An aircraft tug raises the nose wheels on a pivoting cradle, pushed by two hydraulic cylinders. Each cylinder works between a pair of these upright parts, whose inner faces are 106 mm apart.

Positions are measured back from the bay wall's rear face and up from the floor plate:
- Cradle pivot pin, 40 mm: 50 back, 169 up.
- Cylinder anchor pin, 35 mm: 319.5 back, 88 up.
- Each pin's flange takes an M6 lock screw, 28 mm behind the pivot's centre and 25.5 behind the anchor's.
- The cylinder's rod pin rests at 60 back, 42 up. Its head is 44 mm across, and it goes in from the side after the cradle.
- Hoses cross from 400 to 478 back, 39 to 82 up.
- A bulkhead stands 545 back; the cover is 285 up.

Cylinder force: 83 kN rated, 101 kN at relief. All four must line up. 160 a year.

The cylinder pushes the cradle forwards and its anchor backwards. One plate that holds both pins ties these forces together, so the frame around it sees little more than the aircraft's weight.

I laser-cut it from 15 mm S355 and bore the pin holes. At relief each web takes 50 kN, which presses on the 35 mm hole with 50,000 / (15 × 35) = 95 MPa. The plate fills the space from bay wall to bulkhead and is welded to both and to the floor. It is 229 mm high.

The pin holes are bored 0.2 mm over size before welding. A mandrel through all four webs then lines them up, and no boring is needed in the finished frame.

A 52 mm hole opposite the rod pin lets its 44 mm head through. Two M6 threads take the lock screws. The 130 × 140 mm window passes the hoses, and its 25 mm corners keep the stress low.

CAD program (FreeCAD, mm):

```python
"""Lift web, drawn flat: x runs back and y up. The bay wall's rear face is at x = 1010, the floor plate's top at y = 106."""

import math
import FreeCAD as App
import Part
from FreeCAD import Vector

JIG_PLAY = 0.2  # lugs that are bored first and then welded on a mandrel are this much over their pin's size
SKIRT = 100
FLOOR_T = 6
CROSS_T = 10
FLOOR = SKIRT + FLOOR_T
BAY_Y = 1000
MID_Y = 1555
PIVOT = (1060, 275)
CRANK_PIN = (1070, 148)
WEB_T = 15
WEB_TOP = 335
PIVOT_D = 40
LIFT_PIN_D = 35
LOCK_OUT = 8
LIFT_CLOSED, LIFT_TILT, LIFT_SLACK = 260, 10, 3.5  # the pistons land on their glands at full lift
WEB_WINDOW = (1390, 1520, 130, 270)


def polar(r, angle, about=(0, 0)):
    return (about[0] + r * math.cos(math.radians(angle)), about[1] + r * math.sin(math.radians(angle)))


def holes(d, *points):
    return [Part.makeCylinder(d / 2, WEB_T, Vector(x, y, 0)) for x, y in points]


def window(x0, x1, y0, y1, radius):
    box = Part.makeBox(x1 - x0, y1 - y0, WEB_T, Vector(x0, y0, 0))
    return box.makeFillet(radius, [e for e in box.Edges if e.BoundBox.ZLength > WEB_T / 2])


LIFT_ANCHOR = polar(LIFT_CLOSED + LIFT_SLACK, LIFT_TILT, CRANK_PIN)
LOCK_SCREWS = [(y + d / 2 + LOCK_OUT, z) for d, (y, z) in ((PIVOT_D, PIVOT), (LIFT_PIN_D, LIFT_ANCHOR))]

front = BAY_Y + CROSS_T
web = Part.makeBox(MID_Y - front, WEB_TOP - FLOOR, WEB_T, Vector(front, FLOOR, 0))
cuts = holes(PIVOT_D + JIG_PLAY, PIVOT)
cuts += holes(LIFT_PIN_D + JIG_PLAY, LIFT_ANCHOR)
cuts += holes(52, CRANK_PIN)  # the rod's pin is fitted through here
cuts += holes(6, *LOCK_SCREWS)  # M6
cuts.append(window(*WEB_WINDOW, 25))

result = web.cut(cuts)
Part.show(result)
```
